Between two gearboxes of a lift runs a turning 14 mm shaft, guarded by a fixed steel tube of 27 mm outside diameter. Design the holder for the tube's end; there is one at each gearbox, ten a year.

From the gearbox, a 68 mm square box, four threaded M5 pillars stand out 60 mm. They lie on a 52 mm circle about the shaft, at 45 degrees to the vertical. The holder sits on their ends and should not stand out beyond the box. The tube reaches 8 mm past the holder's inner side. Tube and holder are painted.

The distance between the gearboxes is set elsewhere and varies by a millimetre or so. The tube must slide freely while they find their places, and is then locked against sliding and turning. A hand leaning on the tube puts 100 N on each holder.

Everything here is round about the shaft, so the holder is a disc turned from S235, 66 mm in diameter and 10 mm thick. That stays inside the 68 mm box and leaves material outside the M5 screw heads on the 52 mm circle.

The bore is 27.2 mm, which gives the tube 0.2 mm of play to slide, with a lead-in on the side where it enters. A coat of 0.06 mm on bore and tube would take 0.24 mm, more than all of that play, so the bore and the last 20 mm of the tube are masked when they are painted. The bore runs right through the disc. The tube fills 8 of the 10 mm, so it still has 2 mm to move at each end.

A radial M5 thread, midway between two of the pillar screws, takes a set screw that locks the tube once the gearboxes are fixed. Four 5.5 mm holes take the pillars' screws, and the outer edge on the tube's side is bevelled by 1 mm.

CAD program (CadQuery, mm):

```python
"""Tie flange. z runs along the shaft: 0 lies on the pillars' ends, 10 is the side where the tube enters."""

import cadquery as cq

CLEAR = {3: 3.4, 4: 4.5, 5: 5.5, 6: 6.6, 8: 9, 10: 11, 12: 13.5, 16: 17.5, 20: 22}  # ISO 273
LEAD_IN = 0.5
TIE, TIE_SOCKET, TIE_FLANGE, TIE_CIRCLE = (27, 3), 27.2, (66, 10), 52

flange = (
    cq.Workplane("XY")
    .circle(TIE_FLANGE[0] / 2)
    .extrude(TIE_FLANGE[1])
    .faces(">Z")
    .edges()
    .chamfer(1)
)

# A fitting bore with a lead-in
flange = (
    flange.faces(">Z")
    .workplane(origin=(0, 0, TIE_FLANGE[1]))
    .hole(TIE_SOCKET)
    .faces(">Z")
    .edges(cq.selectors.RadiusNthSelector(0))
    .chamfer(LEAD_IN)
)

# Clearance holes
flange = (
    flange.faces(">Z")
    .workplane(origin=(0, 0, TIE_FLANGE[1]))
    .polarArray(TIE_CIRCLE / 2, 45, 360, 4)
    .hole(CLEAR[5])
)

set_bore = (
    cq.Workplane("ZX", origin=(0, TIE[0] / 2 - 1, TIE_FLANGE[1] / 2))
    .circle(5 / 2)
    .extrude(TIE_FLANGE[0])
)

result = flange.cut(set_bore)
```
